- Presses a rubber ring round a tap's spindle, and is turned down a little whenever the spindle weeps.
- Datum: top face of the tap's head; depths go down from it.
- Head: M13 x 1 female thread to 4.5 mm deep, a 13.2 mm relief to 6 mm, then a plain 11.5 mm bore, its mouth chamfered 0.25 mm, to a floor at 9.5 mm.
- Rubber ring: 3 mm thick on that floor, 11.5 mm outside, to be shortened by 0.3 mm at first and wedged onto the spindle.
- Spindle: 7.9 mm shank, turning and sliding through; it mustn't rub here.
- Keep 1 mm of travel for wear.
- Water under the ring reaches 2 MPa.
- Worked with an ordinary spanner, outdoors. 100,000 a year.

Hexagon brass bar, C360, already has the spanner flats, so the gland is sawn and turned from 15 mm stock. The hexagon is only 2 mm high, with its corners turned to 16.5 mm.

The sleeve is 7.8 mm long. That reaches the squeezed ring, 6.8 mm down, with the hexagon still 1 mm above the head. The last 1.6 mm is a plain 11.3 mm nose that enters the 11.5 mm bore. Its hollow cone, 1.25 mm deep, pushes the rubber inwards onto the shank. The 8.2 mm bore clears the shank by 0.15 mm all round.

A relief under the hexagon gives the threading tool room to run out. About 4 mm of thread engages at first, and 3 mm once the travel is used up. The water's push on the ring is small: 55 mm² at 2 MPa is 110 N.

The model, in FreeCAD:

```python
"""Gland. The origin is the underside of its hexagon, at first 1 mm above the head's top face; z goes up."""

import math

import FreeCAD as App
import Part
from FreeCAD import Vector

LEAD = 0.3  # the hexagon's top is turned to a circle this much smaller than its width across flats
PACKING, PACKING_SQUEEZE = (11.5, 7.7, 3), 0.3  # 70 Shore A
BOX_D, BOX_DEPTH = PACKING[0], 9.5  # stuffing box: its plain bore takes the packing and the gland's nose
GLAND_AF, GLAND_HEX_H, GLAND_CORNER_D, GLAND_BEVEL, GLAND_MOUTH = 15, 2, 16.5, 0.5, 0.8
GLAND_TAKE_UP = 1
GLAND_THREAD = 13
GLAND_BORE, GLAND_NECK_D, GLAND_RELIEF, GLAND_LEAD = 8.2, 11.6, 1.5, 0.5
GLAND_NOSE_D, GLAND_NOSE, GLAND_CONE = BOX_D - 0.2, 1.6, 1.25  # its hollow cone wedges the packing onto the shank
GLAND_L = GLAND_TAKE_UP + BOX_DEPTH - PACKING[2] + PACKING_SQUEEZE


def turned(*outline):
    """A solid of revolution about z, from its outline as (diameter, z)."""
    points = [Vector(d / 2, 0, z) for d, z in outline]
    face = Part.Face(Part.makePolygon(points + points[:1]))
    return face.revolve(Vector(0, 0, 0), Vector(0, 0, 1), 360)


def gland_sleeve():
    """The outline of the gland's nose and the start of its thread, as (diameter, z)."""
    nose = GLAND_NOSE - GLAND_L
    return [(GLAND_NOSE_D, -GLAND_L), (GLAND_NOSE_D, nose), (GLAND_THREAD, nose + GLAND_LEAD)]


corner_r = GLAND_AF / 2 / math.cos(math.pi / 6)
corners = [Vector(corner_r * math.cos(i * math.pi / 3), corner_r * math.sin(i * math.pi / 3), 0) for i in range(6)]
hexagon = Part.Face(Part.makePolygon(corners + corners[:1])).extrude(Vector(0, 0, GLAND_HEX_H))
head = hexagon.common(
    turned((0, 0), (GLAND_CORNER_D, 0), (GLAND_CORNER_D, GLAND_HEX_H - GLAND_BEVEL),
           (GLAND_AF - LEAD, GLAND_HEX_H), (0, GLAND_HEX_H))
)
sleeve = turned((GLAND_BORE + 2 * GLAND_CONE, -GLAND_L), *gland_sleeve(), (GLAND_THREAD, -GLAND_RELIEF),
                (GLAND_NECK_D, -GLAND_RELIEF), (GLAND_NECK_D, 0), (GLAND_BORE, 0), (GLAND_BORE, GLAND_CONE - GLAND_L))

bore = Part.makeCylinder(GLAND_BORE / 2, GLAND_L + GLAND_HEX_H, Vector(0, 0, -GLAND_L))
mouth = Part.makeCone(GLAND_BORE / 2, GLAND_BORE / 2 + GLAND_MOUTH, GLAND_MOUTH,
                      Vector(0, 0, GLAND_HEX_H - GLAND_MOUTH))
gland = head.fuse(sleeve).cut(bore).cut(mouth).removeSplitter()

result = gland
Part.show(result)
```
